A drone's landing leg is bolted under the lower of two body plates, and a hard landing tries to lever it off. We need the part that ties the plates together at the leg's inner edge, so that both resist. There are two at each leg, 240 a year.

The plates' facing sides are 37 mm apart. From below, an M5 x 16 screw comes through 5 mm of leg bracket and the 2 mm plate. From above, an M3 x 10 screw comes through 5 mm of deck and plate. Both are on the part's axis.

In a 3 g landing the skid pushes up with 177 N, 141 mm outside the bracket's outer edge. The two parts sit 40 mm inside that edge. A speed controller's case stands 7 mm from the axis.

The landing levers the bracket about its outer edge: 177 x 141 / 40 = 624 N, or 312 N of pull in each post. That is light for an M5 thread, so stiffness and simple making lead.

The post is a plain 12 mm round, 37 mm long, turned from 7075 bar. It is faced and tapped at each end, with no cross features. Twelve millimetres gives the thin plate a broad seat round the M5 screw and leaves 1 mm to the controller's case.

The M5 thread is 11 mm deep. The screw enters by 16 − 7 = 9 mm, so it can't bottom before it clamps. The M3 thread at the top is 8 mm deep for 5 mm of screw. Both tap drills run 1.5 mm further. The rims have 0.3 mm chamfers, so that no burr holds the plates apart.

The model, in CadQuery:

```python
"""Leg post."""

import cadquery as cq

CORE = {2: 1.6, 3: 2.5, 4: 3.3, 5: 4.2}  # tap drills
RUN_OUT = 1.5  # drilled beyond a blind thread
BAY_H = 37
SPACER_THREAD = 8
SPACER_CHAMFER = 0.3
POST_D, POST_THREAD = 12, 11  # the posts lead a leg's moment into both plates


def tapped(body, face, d, depth):
    """Blind threads, with the tap drill's run-out under them."""
    body = body.faces(face).workplane(origin=(0, 0, 0)).hole(d, depth)
    return body.faces(face).workplane(origin=(0, 0, 0)).hole(CORE[d], depth + RUN_OUT)


def make_leg_post():
    post = (
        cq.Workplane("XY")
        .circle(POST_D / 2)
        .extrude(BAY_H)
        .edges("%CIRCLE")
        .chamfer(SPACER_CHAMFER)
    )
    post = tapped(post, ">Z", 3, SPACER_THREAD)
    post = tapped(post, "<Z", 5, POST_THREAD)
    return post


result = make_leg_post()
```
